Please design the shelf that carries the rover's distance-sensor board and motor driver. Origin at mid-axle, x left, y aft.

It sits on two M6 columns at (±23, -58), 18 mm above the chassis plate, and is bolted from above. The space further aft is kept for wiring. The sensor board, 74 x 34 mm, has M2 holes at (±34, -61) and (±34, -33). The driver, 43 x 46 mm and about 32 g, has them at (±18.5, -13) and (±18.5, 27). Both stand on 8 mm standoffs held by M2 x 5 screws from below. Solder pins reach up to 1.6 mm under the driver.

A converter below reaches 15.9 mm above the chassis plate. Indoor use, 20 a year.

With columns only at the front, this is a cantilever, so I check its sag first. The driver's 0.31 N acts 65 mm from the columns. On a 76 x 1.6 mm section, at about 7 GPa, it sags 0.31 x 65³ / (3 x 7000 x 25.9) = 0.16 mm. That is acceptable at rest. Someone tightening the driver's terminals must hold the deck from below.

I use 1.6 mm copper-clad phenolic laminate, drilled and routed. It leaves 3.4 mm of each M2 x 5 screw in its standoff, where a 3 mm sheet would leave 2 mm. The copper is no danger to the driver: 8 mm standoffs leave 6.4 mm under its pins.

The outline is a plain rectangle, 76 x 101 mm, which takes in both boards. M6 holes are 6.4 mm and M2 holes 2.4 mm, for easy assembly.

The part in CadQuery (millimetres):

```python
"""Middle deck. x and y are from mid-axle; z = 0 is its underside, 18 mm above the chassis plate."""

import cadquery as cq


def pairs(*spots):
    """Each spot and its twin across the centre line."""
    return [(side * x, y) for x, y in spots for side in (1, -1)]


def about(centre, spots):
    return [(centre[0] + x, centre[1] + y) for x, y in spots]


board_t = 1.6
m2_hole = 2.4
m6_hole = 6.4
front_columns = pairs((23, -58))
middle_w, middle_front, middle_rear = 76, -64, 37
sensor_at = (0, -47)
sensor_holes = pairs((34, -14), (34, 14))
driver_at = (0, 7)
driver_holes = pairs((18.5, -20), (18.5, 20))
middle_holes = [(m6_hole, front_columns), (m2_hole, about(sensor_at, sensor_holes) + about(driver_at, driver_holes))]

sheet = (
    cq.Workplane("XY")
    .center(0, (middle_front + middle_rear) / 2)
    .rect(middle_w, middle_rear - middle_front)
    .extrude(board_t)
)
for d, spots in middle_holes:
    sheet = sheet.cut(cq.Workplane("XY").pushPoints(spots).circle(d / 2).extrude(board_t))

result = sheet
```
